- Insulating body of a suspension disc for 11 kV. It separates an iron cap above from a steel pin below and passes the pull between them.
- Heights count from the underside of the pin's ball.
- Cap: its bell opens 79 mm wide at height 72, is 82 to 85 mm wide further up, and has its roof at 128.6 with a 24 mm corner radius.
- Pin: 16.3 mm shank, flaring from height 81.7 to a 27 mm head that tops out at 103.7. Its dome beds 1.1 mm into a soft pad, 20 mm across and 3 mm thick, whose top is at 105.6.
- Mortar fills both joints and needs at least 2 mm.
- Outside diameter 254 mm, set by the class.
- Creepage at least 292 mm; no puncture below 110 kV.
- Load 33.5 kN in service, 70 kN at failure.
- Rain, dirt and frost for 30 years.
- 500,000 a year.

Porcelain is weak in tension, so I shape it as a hollow head squeezed between pin and cap. The head is 73 mm across and the hole 33 mm, which leaves 20 mm of wall, or 5.5 kV/mm at 110 kV. Corner radii of 21 mm outside and 6 mm inside keep the corner at 22 mm. Grit bands about 0.75 mm proud on both walls give the mortar a key and still leave it just over 2 mm at the tightest places.

A plain underside gives only about 240 mm of creepage. Three ribs bring it to about 320 mm, with their tips above the rim so that the grooves stay sheltered.

Plastic clay is pressed in a die under a rotating tool, then glazed and fired. That wants a shape round about one axis, so the ribs taper 7 degrees a side to rounded 7 mm tips.

The model, in FreeCAD:

```python
"""Shell."""

import math
import FreeCAD as App
import Part
from FreeCAD import Vector

DISC_R, SPACING = 127, 146
BALL_H = 12.6
ROOM_H = 25.5
FLOOR = SPACING + BALL_H - ROOM_H
BEAD_Z = 75.5
WALL = 4.5
RIM_Z, RIM_W = 19, 8
SHED = [(80, 63, 250), (121, 49, 24), (DISC_R, 26, 15)]  # radius, height, rounding
SHED_ROOT, ROOT_ROUND = 70, 3
RIBS = [(97, 21), (71, 26), (45, 34)]  # radius and height of each tip
GROOVES = [37, 44, 48]  # height of the groove outside each rib
RIB_W, RIB_DRAFT, GROOVE_ROUND = 7, 7, 6
HEAD_R, HEAD_ROUND, PORCELAIN, CEMENT_GAP = 36.5, 21, 20, 3
HEAD_TOP = FLOOR - WALL - CEMENT_GAP
HOLE_R, HOLE_TOP = HEAD_R - PORCELAIN, HEAD_TOP - PORCELAIN
HOLE_MOUTH, HOLE_ROUND, CEMENT_FACE = 50, 6, 57
GRIT, GRIT_PITCH, GRIT_ROUND = 0.9, 4, 1.5  # two bands of grit, fired on to the smooth walls, are drawn as ripples


def outline(*corners):
    """A polygon in the XZ plane through (x, z) or (x, z, rounding)."""
    points = [Vector(corner[0], 0, corner[1]) for corner in corners]
    bends = []  # the corner itself, or start, middle and end of its arc
    for i, (x, z, *rounding) in enumerate(corners):
        point = points[i]
        if not rounding:
            bends.append([point])
            continue
        radius = rounding[0]
        back = (points[i - 1] - point).normalize()
        ahead = (points[(i + 1) % len(points)] - point).normalize()
        half = back.getAngle(ahead) / 2
        setback = radius / math.tan(half)
        inward = (back + ahead).normalize()
        bends.append([
            point + back * setback,
            point + inward * (radius / math.sin(half) - radius),
            point + ahead * setback,
        ])

    edges = []
    for i, bend in enumerate(bends):
        edges.append(Part.LineSegment(bends[i - 1][-1], bend[0]).toShape())
        if len(bend) == 3:
            edges.append(Part.Arc(*bend).toShape())
    return Part.Face(Part.Wire(edges))


def turned(*corners):
    """An outline of (radius, height, rounding), revolved about z."""
    return outline(*corners).revolve(Vector(0, 0, 0), Vector(0, 0, 1), 360)


def sand_band(radius, proud, low, high):
    steps = 2 * int((high - low) / GRIT_PITCH)
    return [(radius + proud * (i % 2), low + i * GRIT_PITCH / 2, GRIT_ROUND) for i in range(steps + 1)]


lean, tip_round = math.tan(math.radians(RIB_DRAFT)), RIB_W / 2
underside = [
    (DISC_R, RIM_Z, RIM_W / 2), (DISC_R - RIM_W, RIM_Z, RIM_W / 2),
    (DISC_R - RIM_W - 2 * lean * (GROOVES[0] - RIM_Z), GROOVES[0], GROOVE_ROUND),
]
for (radius, tip), outer, inner in zip(RIBS, GROOVES, GROOVES[1:] + [HOLE_MOUTH]):
    underside += [
        (radius + RIB_W / 2 + lean * (outer - tip), outer, GROOVE_ROUND),
        (radius + RIB_W / 2, tip, tip_round),
        (radius - RIB_W / 2, tip, tip_round),
        (radius - RIB_W / 2 - lean * (inner - tip), inner, GROOVE_ROUND),
    ]

result = turned(
    (0, HEAD_TOP), (HEAD_R, HEAD_TOP, HEAD_ROUND),
    *reversed(sand_band(HEAD_R, GRIT, BEAD_Z, HEAD_TOP - HEAD_ROUND)),
    (HEAD_R, SHED_ROOT, ROOT_ROUND), *SHED, *underside, (HOLE_R, HOLE_MOUTH, HOLE_ROUND),
    *sand_band(HOLE_R, -GRIT, CEMENT_FACE + 2, HOLE_TOP - HOLE_ROUND),
    (HOLE_R, HOLE_TOP, HOLE_ROUND), (0, HOLE_TOP),
)
Part.show(result)
```
